Design the moving member of a hydraulic ankle damper, 1,000 a year. Its chamber has a 22 mm bore and is 18 mm long; counted from its upper end face, 2 mm oil ports open into it at 1.1 and 16.9 mm. Seals for a 10 mm rod sit at both ends, the upper one from 4.1 to 1.1 mm above that face, with a blind room that ends 14.9 mm above it. The lower gland's outer face is at 34.5 mm, and beyond it an eye with an M8 × 1 thread, blind and 9.5 mm deep, must seat at 35.24 mm when the damper is fully closed. The stroke is 9 mm and ends metal to metal, the force is 3.7 kN both ways, and a bought piston seal needs a groove of 17.1 mm diameter and 2.2 mm width.

With rod seals at both ends, piston and through rod can be one turned piece, which has no joint to loosen or leak. It is stainless 420. The rod is induction hardened, hard chromed for the seals and ground to 9.98 mm over the chrome. No wheel can grind a sharp corner where it meets the piston, and the radius left there would foul the edge of the rod's hole, which clears the rod by only 0.06 mm, before the stop faces meet. So the rod has a relief 0.8 mm wide and 0.2 mm deep at each face of the piston; the upper one ends 0.3 mm short of the seal.

An 18 mm chamber less 9 mm of stroke leaves 9 mm for the piston; I make it 8.9. Its middle is 21.92 mm across and holds the seal. For about 2 mm at each end it drops to 18.5 mm, so oil still reaches the port when the piston rests on its stop.

The tail starts 14.5 mm above the chamber face, 0.4 mm short of its room's end. After the full stroke it still reaches 1.4 mm past the seal.

At the lower end the eye seats on a shoulder. The weakest section is the thread relief, 6.6 mm across: 3.7 kN on 34 mm² is 108 MPa.

The model, in FreeCAD:

```python
"""Ankle piston, with the damper fully closed. z counts downward from the damper's upper pin; the chamber's upper end face is at z = 21.5."""

import math
import FreeCAD as App
import Part
from FreeCAD import Vector


def steps(start, *lands, edge=0.4):
    """A turned profile [(diameter, z)] from lands (diameter, up to z), with its sharp corners chamfered."""
    points = []
    for k, (d, end) in enumerate(lands):
        before = (d - lands[k - 1][0]) / 2 if k else edge
        after = (d - lands[k + 1][0]) / 2 if k + 1 < len(lands) else edge
        a, b = (min(edge, max(rise, 0)) for rise in (before, after))
        points += [(d - 2 * a, start), (d, start + a), (d, end - b), (d - 2 * b, end)]
        start = end
    return [p for k, p in enumerate(points) if not k or math.dist(p, points[k - 1]) > 1e-6]


def swung(point, angle):
    """A point (x, z) turned about y; a positive angle tips the top forward."""
    c, s = math.cos(math.radians(angle)), math.sin(math.radians(angle))
    return point[0] * c + point[1] * s, point[1] * c - point[0] * s


TOE_DOWN = 10
RELIEF_W, RELIEF_DEEP = 1.5, 1.4  # thread reliefs: width, and depth on the diameter
GRIND_W, GRIND_DEEP = 0.8, 0.4  # grinding reliefs at the piston's faces, likewise; their corner radius is 0.2 at most, so it stays under the ground rod
EYE_L = 18
ROD_D = 10
ROD_THREAD = 8
STORE_D = 22
ROD_STUD = 8
GLIDE_DEEP = 4.9
TOP_PIN, HEEL_PIN = (-48, 46.5), (-37, -35)  # the damper's upper and lower pins, forward and up from the ankle axis
POT_CHAMBER = 21.5
POT_PISTON_L = 9
POT_STOP_D = 18.5
POT_ROD_END = round(math.dist(swung(TOP_PIN, -TOE_DOWN), HEEL_PIN) - EYE_L, 2)
POT_ROD_OUT = steps(7, (ROD_D - 0.02, POT_CHAMBER + 0.05), (POT_STOP_D, POT_CHAMBER + 2), (STORE_D - 0.08, POT_CHAMBER + POT_PISTON_L - 2), (POT_STOP_D, POT_CHAMBER + POT_PISTON_L - 0.05),
                    (ROD_D - 0.02, POT_ROD_END), (ROD_THREAD, POT_ROD_END + ROD_STUD), edge=0.3)
POT_ROD_GROOVES = [(STORE_D - GLIDE_DEEP, POT_CHAMBER + 3.4, POT_CHAMBER + 5.6), (ROD_THREAD - RELIEF_DEEP, POT_ROD_END, POT_ROD_END + RELIEF_W),
                   *((ROD_D - 0.02 - GRIND_DEEP, start, start + GRIND_W) for start in (POT_CHAMBER + 0.05 - GRIND_W, POT_CHAMBER + POT_PISTON_L - 0.05))]


def turned(outside, grooves=()):
    """Revolves a profile about z, and cuts grooves outside, each (diameter, from, to)."""
    points = [Vector(0, 0, outside[0][1])]
    points += [Vector(d / 2, 0, z) for d, z in outside]
    points += [Vector(0, 0, outside[-1][1]), points[0]]
    solid = Part.Face(Part.makePolygon(points)).revolve(Vector(0, 0, 0), Vector(0, 0, 1), 360)
    for d, start, end in grooves:
        base = Vector(0, 0, start)
        ring = Part.makeCylinder(d, end - start, base).cut(Part.makeCylinder(d / 2, end - start, base))
        solid = solid.cut(ring)
    return solid.removeSplitter()


piston = turned(POT_ROD_OUT, grooves=POT_ROD_GROOVES)

result = piston
Part.show(result)
```
